A 10 inch monitor is held from behind in the ABS front shell of a robot. A bracket runs across its back, and one mount on each side ties that bracket to the shell.

Datum: the shell's outer face, at the screen's centre.

- The shell is 3 mm thick and flat here. No fastener may show outside.
- The monitor's case reaches 127 mm to each side and 30 mm deep.
- The bracket lies on the case's back, at 30 mm depth. Its four M4 screws are at ±134 mm across and ±32 mm up and down.
- A foam seal pushes the monitor back with about 110 N in all, and a hand on the glass adds 60 N, at worst all on one side.
- The monitor is replaced now and then.
- 200 a year.

Each mount is pulled off the shell: half the foam's 110 N and at worst the whole 60 N, together 115 N. With no screws allowed outside, I solvent-bond it, and so make it of ABS like the shell, routed from plate.

It is a rail on edge, 84 mm long and 12 mm thick, standing at ±134 mm. That leaves 1 mm to the monitor's case. The whole edge is bonded: 84 × 12 = 1,008 mm², so 115 N is 0.11 MPa. Two separate posts would have much less area.

The height is 27 mm, so its top is level with the case's back and the bracket lies flat on both. Between the screws a notch, 44 mm wide and 13.5 mm deep, leaves two 20 mm posts. Each has a 5 mm hole, 11 deep, for an M4 brass insert, which stands repeated monitor changes.

The model, in build123d:

```python
"""Screen mount.

The origin is the middle of the bonded edge, on the shell's inner face: 3 mm behind the brief's datum and 134 mm to its side.
x runs along the rail, up and down the screen; y points away from the shell, into the robot.
"""

from functools import cache
from build123d import *

WALL = 3
SCREEN_BODY = (254, 170, 30)
SCREEN_POSTS = (268, 64)
SCREEN_MOUNT = (84, SCREEN_BODY[2] - WALL, 12)
INSERT_HOLE = (5, 11)
HIGH = (Align.CENTER, Align.CENTER, Align.MAX)
RIGHT = (1, 0, 0)
BACK = (0, 1, 0)
SIDES = (1, -1)


def facing(origin, z, x=None):
    """A place whose z axis points the given way."""
    return Plane(origin, x_dir=x, z_dir=z).location


def grid(across, along, at=(0, 0)):
    return [(at[0] + i * across / 2, at[1] + k * along / 2) for i in (SIDES if across else (0,)) for k in (SIDES if along else (0,))]


def on(place, points, z=0, down=False):
    """Places at points of a face, looking out of it or, with down, the other way."""
    return [place * Location((x, y, z), (180 * down, 0, 0)) for x, y in points]


def sink(places, d, depth):
    """Round holes that go down from the places."""
    with Locations(*places):
        Cylinder(d / 2, depth, align=HIGH, mode=Mode.SUBTRACT)


SCREEN_INSERTS = on(facing((0, SCREEN_MOUNT[1], 0), BACK, RIGHT), grid(SCREEN_POSTS[1], 0))


@cache
def make_screen_mount():  # a rail that is solvent-bonded on edge behind the shell, beside the monitor
    length, height, t = SCREEN_MOUNT
    with BuildPart() as part:
        with BuildSketch():
            Rectangle(length, height, align=(Align.CENTER, Align.MIN))
            with Locations((0, height)):
                RectangleRounded(2 * SCREEN_POSTS[1] - length, height, t / 2, mode=Mode.SUBTRACT)
        extrude(amount=t / 2, both=True)
        sink(SCREEN_INSERTS, *INSERT_HOLE)
    return part.part


result = make_screen_mount()
```
